Customers clamp magnetic switches along the side of our gripper's air cylinder, and this rail is what the clamps hold. Take the cylinder's side face as height zero and the middle between the screws as length zero.

The face has two M3 threads 66 mm apart, 5 mm deep. Between them lies a recess 58 mm long and 0.8 mm deep, centred, where the switches rest. The clamps hook under a 16 mm wide head whose flanks close at 20° a side to a 9.5 mm neck, and they must slide on from the cylinder's rear, past the screw there. The switches weigh little, but people will grab the rail when they lift the gripper. Workshop air, some dust. 500 a year.

The section is the same all along, so it is a 6063-T6 dovetail extrusion, sawn to length, drilled and anodised.

A 3 mm neck lifts the flanks off the cylinder so that a clamp can reach under them. They widen from 9.5 to 16 mm by 12 mm up, and a straight head runs on to 18 mm. At 74.5 mm the rail passes each screw by 4.25 mm. It therefore rests on solid face at both ends and bridges the recess between.

Each screw head sits in a 7 mm counterbore 12.3 mm deep, well below the top, so clamps slide over it. That leaves 5.7 mm of metal under the head, and an M3 × 10 screw then enters the cylinder by 4.3 mm, short of the thread's end. The counterbore stops where the section is still about 11.4 mm wide, which leaves some 2 mm beside it.

CAD program (FreeCAD, mm):

```python
"""Switch rail."""

import FreeCAD as App
import Part
from FreeCAD import Vector

M3_CLEAR, M3_CBORE_D = 3.4, 7
RAIL_L = 74.5
RAIL_H = 18
RAIL_W = 16
RAIL_FOOT_W = 9.5
RAIL_BEVEL, RAIL_NECK_H, RAIL_FLANK_H, RAIL_PITCH = 1.2, 3, 12, 66
RAIL_CBORE_DEPTH = 12.3


def counterbored(d, length, head_d, head_depth):
    """The room of a screw hole that goes down from z = 0."""
    down = Vector(0, 0, -1)
    shank = Part.makeCylinder(d / 2, length, Vector(0, 0, 0), down)
    head = Part.makeCylinder(head_d / 2, head_depth, Vector(0, 0, 0), down)
    return shank.fuse(head).removeSplitter()


def rail_section():
    """Corners of the dovetail: across, and up from the foot."""
    foot = RAIL_FOOT_W / 2
    half = [(foot - RAIL_BEVEL, 0), (foot, RAIL_BEVEL), (foot, RAIL_NECK_H), (RAIL_W / 2, RAIL_FLANK_H), (RAIL_W / 2, RAIL_H)]
    return half + [(-across, up) for across, up in reversed(half)]


corners = [Vector(-RAIL_L / 2, across, up) for across, up in rail_section()]
section = Part.Face(Part.makePolygon(corners + corners[:1]))
rail = section.extrude(Vector(RAIL_L, 0, 0))

hole = counterbored(M3_CLEAR, RAIL_H, M3_CBORE_D, RAIL_CBORE_DEPTH)
for x in (-RAIL_PITCH / 2, RAIL_PITCH / 2):
    rail = rail.cut(hole.translated(Vector(x, 0, RAIL_H)))

result = rail.removeSplitter()
Part.show(result)
```
